- A belt guide pulley overhangs from a frame plate on one M8 bolt. This part fills the space between pulley and plate and keeps the pulley from tilting.
- Datum: the plate's face. The pulley's inner sleeve, 8.2 bore and 15 outside, runs from 34 to 66 mm; the belt's centre is at 50 mm.
- The bolt is grade 8.8. It passes through the sleeve into an M8 thread in the plate and is tightened to 25 N m.
- Load: 660 N square to the bolt, at the belt's centre.
- Room: 25 mm radius round the bolt.
- Indoors, dusty. 300 a year.

An M8 bolt cannot carry this load in bending. 660 N x 50 mm is 33 N m, which would put over 1000 MPa in its core. The bolt has to clamp a stiff column instead, and this spacer is the column's root.

It is a ring turned from S235 bar, 34 mm long, with a bore of 8.2 mm and an outside diameter of 19 mm. The ends carry 0.3 mm chamfers, and zinc plating keeps off rust.

The joint at the plate must not open. On the 18.4 mm contact ring that takes about 12 kN of clamp force. The bolt gives 25 / (0.2 x 0.008) = 15.6 kN. At the sleeve's own 15 mm the need would rise to about 13.5 kN, so the larger diameter buys margin. Bending stress in the ring is 51 MPa.

The end faces must be square to the bore, since they set how true the pulley runs.

The part in FreeCAD (millimetres):

```python
"""Y idler spacer."""

import FreeCAD as App
import Part
from FreeCAD import Vector

Y_BELT_Y = 866
Y_SLEEVE = 32
REAR_CHEEK_Y = Y_BELT_Y + Y_SLEEVE / 2
FRONT_CHEEK_Y = 916


def turned(profile):
    """A profile of (diameter, z) revolved about z."""
    points = [Vector(-d / 2, 0, z) for d, z in profile]
    face = Part.Face(Part.makePolygon(points + points[:1]))
    return face.revolve(Vector(0, 0, 0), Vector(0, 0, 1), 360)


def ring_profile(bore, d, length, lead=0.3):
    return [(bore, 0), (d - 2 * lead, 0), (d, lead), (d, length - lead), (d - 2 * lead, length), (bore, length)]


Y_SPACER = ring_profile(8.2, 19, FRONT_CHEEK_Y - REAR_CHEEK_Y)

result = turned(Y_SPACER)
Part.show(result)
```
